One crank per robot, 200 a year, turns a forearm through a push rod 240 mm from its axis. It bolts to a reducer's output face, which has an 80 mm pilot 8 mm high and twelve M10 threads on a 125 mm circle, the first 15° off the square; a pin with an 8 mm pressed shank, 12 mm long, sets its angle on the same circle, 90° from the rod's direction. The rod's 24 mm pin has a 29 mm shank and enters from the side away from the reducer, where the rod runs 34 mm from the output face. Peak torque is 1,600 N m over 80° of swing, and the crank's flanks must meet 72 mm rubber rings, centred at 165 mm radius and 34° beyond each end of the swing, within 2° of overtravel.

The rod runs 34 mm from the output face, so a 30 mm crank leaves it 4 mm of air and holds the 29 mm shank over its full length. It is milled from 6061-T6 plate, with pilot, pin bore and clocking hole in one set-up; their spacing sets the forearm's angle.

The hub's 76 mm radius leaves 4.5 mm outside the counterbores that sink the M10 heads. The eye has 33 mm. Straight flanks between them meet the rubber rings about 1.6° past the end of the swing.

A tapered window saves weight. Peak torque puts 1,600 / 0.24 = 6.7 kN across it, half on each flank of 25 × 30 mm. Local bending over some 35 mm gives about 38 N/mm² and overall bending 16, together far below the alloy's 240 N/mm² yield.

The model, in FreeCAD:

```python
"""Crank. It turns about the x axis; the face at x = 30 lies on the reducer's output face, and the one at x = 0 looks toward the rod."""

import math

import FreeCAD as App
import Part
from FreeCAD import Vector

CLEAR = {3: 3.4, 4: 4.5, 5: 5.5, 6: 6.6, 8: 9, 10: 11, 12: 13.5, 16: 17.5}  # ISO 273 clearance holes
LEAD = 0.5  # lead-in chamfer of bores, spigots and shafts


def circle(count, diameter, start=0):
    angles = [math.radians(start + k * 360 / count) for k in range(count)]
    return [(diameter / 2 * math.cos(a), diameter / 2 * math.sin(a)) for a in angles]


CENTRE = [(0, 0)]
CRANK = 240
CRANK_T = 30
CRANK_HUB = 76
LINK_EYE = 33
PIN_D = 24
OUTPUT_PILOT = 80
OUTPUT_BOLTS = circle(12, 125, 15)
OUTPUT_DOWEL = circle(1, 125)
CLOCK_SHANK = (8, 12)
INWARD = {"+x": Vector(-1, 0, 0), "-x": Vector(1, 0, 0)}  # drilling direction from the face that looks that way


def drill(shape, way, level, points, d, depth):
    for y, z in points:
        shape = shape.cut(Part.makeCylinder(d / 2, depth, Vector(level, y, z), INWARD[way]))
    return shape


def bore(shape, way, level, points, d, depth):
    """Fitting holes, with a lead-in."""
    shape = drill(shape, way, level, points, d, depth)
    for y, z in points:
        shape = shape.cut(Part.makeCone(d / 2 + LEAD, d / 2 - LEAD, 2 * LEAD, Vector(level, y, z), INWARD[way]))
    return shape


def counterbore(shape, way, level, points, d, depth):
    """Holes for socket cap screws whose heads lie sunk."""
    shape = drill(shape, way, level, points, CLEAR[d], depth)
    return drill(shape, way, level, points, {5: 10, 6: 11, 8: 15, 10: 18}[d], d + 1)


def round_eyes(eyes):
    """A face in the YZ plane drawn taut round circles (y, z, radius) that follow each other anticlockwise."""
    corners = []
    for (y0, z0, r0), (y1, z1, r1) in zip(eyes, eyes[1:] + eyes[:1]):
        a = math.atan2(z1 - z0, y1 - y0) - math.acos((r0 - r1) / math.hypot(y1 - y0, z1 - z0))
        direction = Vector(0, math.cos(a), math.sin(a))
        corners += [Vector(0, y0, z0) + direction * r0, Vector(0, y1, z1) + direction * r1]
    edges = []
    for k, (y, z, r) in enumerate(eyes):
        start, end = corners[2 * k - 1], corners[2 * k]
        first, last = (math.atan2(p.z - z, p.y - y) for p in (start, end))
        middle = first + (last - first) % (2 * math.pi) / 2
        on_arc = Vector(0, y + r * math.cos(middle), z + r * math.sin(middle))
        edges.append(Part.Arc(start, on_arc, end).toShape())
        edges.append(Part.LineSegment(end, corners[2 * k + 1]).toShape())
    return Part.Face(Part.Wire(edges))


def make_crank():
    thickness = Vector(CRANK_T, 0, 0)
    crank = round_eyes([(0, 0, CRANK_HUB), (0, -CRANK, LINK_EYE)]).extrude(thickness)
    crank = crank.cut(round_eyes([(0, -120, 30), (0, -185, 18)]).extrude(thickness))
    crank = counterbore(crank, "-x", 0, OUTPUT_BOLTS, 10, CRANK_T)
    crank = bore(crank, "+x", CRANK_T, CENTRE, OUTPUT_PILOT, 9)
    crank = bore(crank, "-x", 0, [(0, -CRANK)], PIN_D, CRANK_T)
    crank = drill(crank, "+x", CRANK_T, OUTPUT_DOWEL, CLOCK_SHANK[0], CLOCK_SHANK[1] + 4)
    return crank


result = make_crank()
Part.show(result)
```
